Inside the shoulder barrel of a robot arm, this piece joins a servo motor to a reducer and ties both to the barrel.

Distances run from the reducer's flange face back toward the motor, on the common axis.

- Reducer: 202 mm pilot, 20 long; 16 M8 screws on a 220 circle, the first at 11.25°, each tightened to 17 kN. Its turning rear end is 179 in diameter and reaches back 54.
- Barrel: 238 mm seat with a threaded shoulder at 31; behind that, a 198 mm bore.
- Motor: 110 mm pilot, four M8 on a 145 circle at 45°, with 13 mm of screw beyond its flange. Its face must lie within 75.
- Used grease leaves through the barrel wall at 25, at 0°.
- Loads: 3,060 N m from reducer to barrel; 36 N m and about 12 kg from the motor.

The reducer's torque only has to cross the clamped rim. Sixteen screws at 17 kN give 16 x 17 x 0.15 x 0.11 = 4.5 kN m of friction, against 3.06. The rim is therefore solid, 31 mm thick, and fills the barrel's seat.

The motor needs much less, so it hangs on a cup with a 6 mm wall. The cup is 196 mm outside, which clears the barrel by 1 mm all round, and 184 inside, which clears the turning end by 2.5.

The floor is 14 mm thick, for the 13 mm of motor screw. With 2 mm of air behind the reducer, the length is 54 + 2 + 14 = 70 mm.

A 5 mm grease way runs through the rim at 0°, midway between two screws.

A356 is gravity die cast with the rim up, where risers feed the heavy section. A 6 mm wall would freeze before the 14 mm floor below it and leave the floor porous, so the wall is cast at least 20 mm thick, with draft. The piece is then turned all over, which gives the cup its straight sides.

The part in build123d (millimetres):

```python
"""J2 adapter."""

import math
from typing import NamedTuple
from build123d import *

LEAD_IN = 0.5
PILOT_PLAY = 0.12  # on large spigots, whose seats are milled round and not bored
PITCH = {3: 0.5, 4: 0.7, 5: 0.8, 6: 1, 8: 1.25, 10: 1.5, 12: 1.75, 16: 2}
TAP_DRILL = {3: 2.5, 4: 3.3, 5: 4.2, 6: 5, 8: 6.8, 10: 8.5, 12: 10.2, 16: 14}
CLEARANCE = {3: 3.4, 4: 4.5, 5: 5.5, 6: 6.6, 8: 9, 10: 11, 12: 13.5, 16: 18}
KEYS = {9: (3, 1.8, 1.4), 10: (3, 1.8, 1.4), 12: (4, 2.5, 1.8), 17: (5, 3, 2.3), 19: (6, 3.5, 2.8), 22: (6, 3.5, 2.8)}  # DIN 6885 by shaft: width, depth in the shaft, depth in the hub
PORT_WAY = 5
RIGHT = Plane((0, 0, 0), (0, 1, 0), (1, 0, 0))
LEFT = Plane((0, 0, 0), (0, -1, 0), (-1, 0, 0))
TOP = Plane((0, 0, 0), (1, 0, 0), (0, 0, 1))


def polar(radius, angle, at=(0, 0)):
    return at[0] + radius * math.cos(math.radians(angle)), at[1] + radius * math.sin(math.radians(angle))


def bolt_circle(pcd, count, first=0, at=(0, 0)):
    return [polar(pcd / 2, first + k * 360 / count, at) for k in range(count)]


def block(x0, x1, y0, y1, z0, z1):
    return Solid.make_box(x1 - x0, y1 - y0, z1 - z0, Plane((x0, y0, z0)))


def spun(profile, side=TOP, at=(0, 0)):
    """The (radius, height) profile revolved about that side's normal."""
    face = Face(Wire.make_polygon([(r, 0, h) for r, h in profile]))
    return Solid.revolve(face, 360, Axis.Z).moved(side.location * Pos(*at))


def outline(circles, inset=0, height=0, side=TOP):
    """A taut band round circles (u, v, radius) that are listed anticlockwise."""
    rings = [(u, v, r - inset) for u, v, r in circles]
    normals = [math.degrees(math.atan2(b[1] - a[1], b[0] - a[0]) - math.acos((a[2] - b[2]) / math.dist(a[:2], b[:2])))
               for a, b in zip(rings, rings[1:] + rings[:1])]
    point = lambda ring, angle: side.from_local_coords((*polar(ring[2], angle, ring), height))
    edges = []
    for k, ring in enumerate(rings):
        start, end = normals[k - 1], normals[k]
        edges.append(Edge.make_three_point_arc(point(ring, start), point(ring, start + (end - start) % 360 / 2), point(ring, end)))
        edges.append(Edge.make_line(point(ring, end), point(rings[(k + 1) % len(rings)], end)))
    return Wire(edges)


def slab(circles, h0, h1, side=TOP, inset=0):
    return Solid.extrude(Face(outline(circles, inset, h0, side)), side.z_dir * (h1 - h0))


class Cut(NamedTuple):
    """A machined feature at each of the points, from height top down to floor over its side."""
    kind: str  # face, slot, bore, plunge, seat, mouth (the lead-in alone), spigot, rebate, pocket, track, groove, mark, drill, ream or tap
    side: Plane
    points: list
    d: float  # a face or slot gives (width, height), a rebate or pocket its play round the outline
    top: float
    floor: float
    cored: float = 0  # the diameter that is already open; for a spigot, the face round it
    through: bool = False
    under: float = 0  # the narrower opening in a floor that carries stock
    pilot: float = 0  # how far a tap's drill runs on, where that is further than usual


def radial(axis, angle, at=(0, 0)):
    """The side that looks away from the axis of another, at that angle; v runs along that axis."""
    return Plane(axis.from_local_coords(at), axis.from_local_coords(polar(1, angle + 90)), axis.from_local_coords(polar(1, angle)))


def drilled(side, points, d, top, floor):
    return Cut("drill", side, points, d, top, floor, through=True)


def cleared(side, points, m, top, floor):
    return drilled(side, points, CLEARANCE[m], top, floor)


def tapped(side, points, m, top, depth, through=False):
    return Cut("tap", side, points, m, top, top - depth, through=through)


def pilot_depth(cut):
    """How far the full drill diameter runs past a thread or a reamed length."""
    return cut.pilot or (2 * PITCH[cut.d] if cut.kind == "tap" else 1)


def cutters(cut):
    """What the feature takes away."""
    if cut.kind in ("face", "slot"):
        (u, v), (w, h) = cut.points[0], map(abs, cut.d)
        return [block(u - w / 2, u + w / 2, v - h / 2, v + h / 2, cut.floor, cut.top + 2).moved(cut.side.location)]
    band = lambda circles, grow: slab(circles, cut.floor, cut.top + 1, cut.side, -grow)
    if cut.kind in ("rebate", "pocket"):
        return [band(cut.points, cut.d)]
    if cut.kind == "groove":
        return [band(cut.points, cut.d / 2) - band(cut.points, -cut.d / 2)]
    if cut.kind == "track":
        plan = Face(Wire([Edge.make_three_point_arc(*cut.points)]).offset_2d(cut.d / 2))
        return [Solid.extrude(plan, (0, 0, cut.top + 1 - cut.floor)).moved(cut.side.location * Pos(0, 0, cut.floor))]
    if cut.kind == "mark":
        return [band([(*p, 0) for p in cut.points], cut.d / 2)]
    r, top, floor = cut.d / 2, cut.top, cut.floor
    mouth = [(r, top - LEAD_IN), (r + LEAD_IN + 0.1, top + 0.1), (0, top + 0.1)] if cut.kind in ("seat", "mouth", "ream") else [(r, top + 0.1), (0, top + 0.1)]
    if cut.kind == "spigot":
        profile = [(r, floor), (cut.cored / 2, floor), (cut.cored / 2, top + 1), (r - LEAD_IN, top + 1), (r - LEAD_IN, top), (r, top - LEAD_IN)]
    elif cut.kind in ("tap", "ream") and not cut.through:
        pilot, end = TAP_DRILL[cut.d] / 2 if cut.kind == "tap" else r - 0.1, floor - pilot_depth(cut)
        profile = [(0, end - pilot * math.tan(math.radians(20))), (pilot, end), (pilot, floor), (r, floor), *mouth]
    else:
        profile = [(0, floor - 0.5 * cut.through), (r, floor - 0.5 * cut.through), *mouth]
    return [spun(profile, cut.side, p) for p in cut.points]


def machine(cuts):
    """Takes the features out of the part that is being built, the large ones first."""
    for kinds in (("face", "slot"), ("bore", "plunge", "spigot", "rebate"), ("seat", "pocket"), ("track", "groove", "mark", "mouth", "drill", "ream", "tap")):
        if tools := [tool for cut in cuts if cut.kind in kinds for tool in cutters(cut)]:
            add(tools, mode=Mode.SUBTRACT)


def broken(profile, size=LEAD_IN):
    """A turned (radius, height) profile, listed anticlockwise, with its square outside corners chamfered."""
    out = []
    for a, b, c in zip(profile[-1:] + profile, profile, profile[1:] + profile[:1]):
        come, go = Vector(b) - Vector(a), Vector(c) - Vector(b)
        if b[0] > 0 and come.normalized().cross(go.normalized()).Z > 0.99 and min(come.length, go.length) > 2.1 * size:
            out += [tuple(Vector(b) - come.normalized() * size)[:2], tuple(Vector(b) + go.normalized() * size)[:2]]
        else:
            out.append(b)
    return out


def keyseat(shaft, middle, length):
    """The seat for a key in a shaft, toward +x."""
    width, depth, _ = KEYS[shaft]
    return slab([(0, middle + s * (length - width) / 2, width / 2) for s in (1, -1)], shaft / 2 - depth, shaft, RIGHT)


class Frame(NamedTuple):
    name: str
    square: float
    corner: float
    flats: float  # across the eight-sided body
    flange: float
    spigot: float
    spigot_height: float
    mount_pcd: float
    mount_screw: int
    tie_pcd: float
    tie_screw: int
    front: float  # lengths of the shields, the stack and the brake
    stack: float
    rear: float
    brake: float
    cavity: float
    air_gap: float  # the stator's bore
    front_bearing: str
    rear_bearing: str
    seal: tuple
    body: float  # the shaft under the rotor
    shaft: int
    shaft_length: float
    key_length: float
    end_screw: int

    @property
    def back(self):
        """The rear face of the brake."""
        return -(self.front + self.stack + self.rear + self.brake)

    @property
    def shoulder(self):
        """Where a pinion stops on the shaft."""
        return self.spigot_height + 1


LARGE = Frame("Large", 130, 160, 128, 12, 110, 4, 145, 8, 116, 5, 36, 80, 32, 24, 106, 72, "6205", "6204", (25, 40, 6), 32, 22, 42, 28, 6)


class Reducer(NamedTuple):
    outside: float
    spigot: float
    carrier: float
    flange_top: float
    flange_bottom: float
    length: float
    case_pcd: float
    case_screws: int
    case_screw: int
    output_pcd: float
    output_screws: int
    output_screw: int
    hollow: float
    ratio: float
    case_end: float
    first_screw: float  # degrees

    @property
    def case_points(self):
        return bolt_circle(self.case_pcd, self.case_screws, self.first_screw)


J2_REDUCER = Reducer(238, 202, 179, -12, -36, 90, 220, 16, 8, 120, 12, 10, 42, 145.6, -56, 11.25)
ADAPTER_FLOOR, ADAPTER_WALL = 14, 6
CHEEK_IN = 190


class Mount(NamedTuple):
    """How a hub or trunnion sits in its cheek."""
    floor: float  # of the recess for its flange
    pilot: float
    flange: float
    flange_t: float
    pcd: float
    screws: int
    screw: int
    screw_length: int

    @property
    def top(self):
        return self.floor + self.flange_t

    @property
    def points(self):
        return bolt_circle(self.pcd, self.screws, 180 / self.screws)


class Pivot(NamedTuple):
    """A driven hub on the right and a hollow trunnion on the left, both put in through the cheeks of a fork.
    The hub's flange carries the torque by friction, the trunnion's only its bearing."""
    reducer: Reducer
    barrel: float  # half the length of the link between the cheeks
    hub: Mount
    trunnion: Mount
    adapter: float  # its length, and that of its bolted rim
    rim: float
    outlet: tuple  # for the grease, behind the reducer: height over the motor's face, angle, and the barrel's radius there

    @property
    def output(self):
        return self.barrel - 2

    @property
    def motor(self):
        """The mounting face of the motor."""
        return self.output + self.reducer.flange_bottom - self.adapter

    @property
    def shoulder(self):
        """Where the adapter's rim is bolted to the barrel."""
        return self.motor + self.adapter - self.rim

    @property
    def outlet_side(self):
        return radial(RIGHT, self.outlet[1])

    @property
    def mounts(self):
        return (RIGHT, self.hub), (LEFT, self.trunnion)


J2 = Pivot(J2_REDUCER, CHEEK_IN - 1, Mount(215, 158, 206, 14, 182, 12, 10, 30), Mount(206, 178, 212, 10, 196, 8, 8, 25), 70, 31, (45, 0, 138))
J2_WAY = (198, 28)


def mount_points(frame):
    return bolt_circle(frame.mount_pcd, 4, 45)


class Turned(NamedTuple):
    profile: list
    cuts: list = []
    keyseats: list = []  # (shaft, middle, length)
    ground: list = []  # the radii of journals, bearing bores and seal tracks
    thread: tuple = ()  # on the lower end: diameter, pitch, length


def adapter(pivot):
    """z = 0 is the face for the motor. J2's reaches in past the barrel's threads."""
    drive, rim, step, (height, angle, _) = pivot.reducer, (pivot.reducer.outside - PILOT_PLAY) / 2, pivot.adapter - pivot.rim, pivot.outlet
    cup, ledge = (J2_WAY[0] / 2 - 1 - ADAPTER_WALL, pivot.output + drive.case_end - 2 - pivot.motor) if step else (drive.spigot / 2, None)
    outside = [(cup + ADAPTER_WALL, 0), (cup + ADAPTER_WALL, step)] if step else []
    inside = [(drive.spigot / 2, ledge), (cup, ledge)] if step else []
    profile = [(LARGE.spigot / 2, 0), *outside, (rim, step), (rim, pivot.adapter), (drive.spigot / 2, pivot.adapter), *inside,
               (cup, ADAPTER_FLOOR), (LARGE.spigot / 2, ADAPTER_FLOOR)]
    return Turned(broken(profile), [cleared(TOP, drive.case_points, drive.case_screw, pivot.adapter, step),
                                    tapped(TOP, mount_points(LARGE), 8, ADAPTER_FLOOR, ADAPTER_FLOOR, through=True),
                                    drilled(radial(TOP, angle), [(0, height)], PORT_WAY, rim, cup - 0.5)])


J2_ADAPTER = adapter(J2)
piece = J2_ADAPTER

with BuildPart() as part:
    add(spun(piece.profile))
    for seat_sizes in piece.keyseats:
        add(keyseat(*seat_sizes), mode=Mode.SUBTRACT)
    machine(piece.cuts)

result = part.part
```
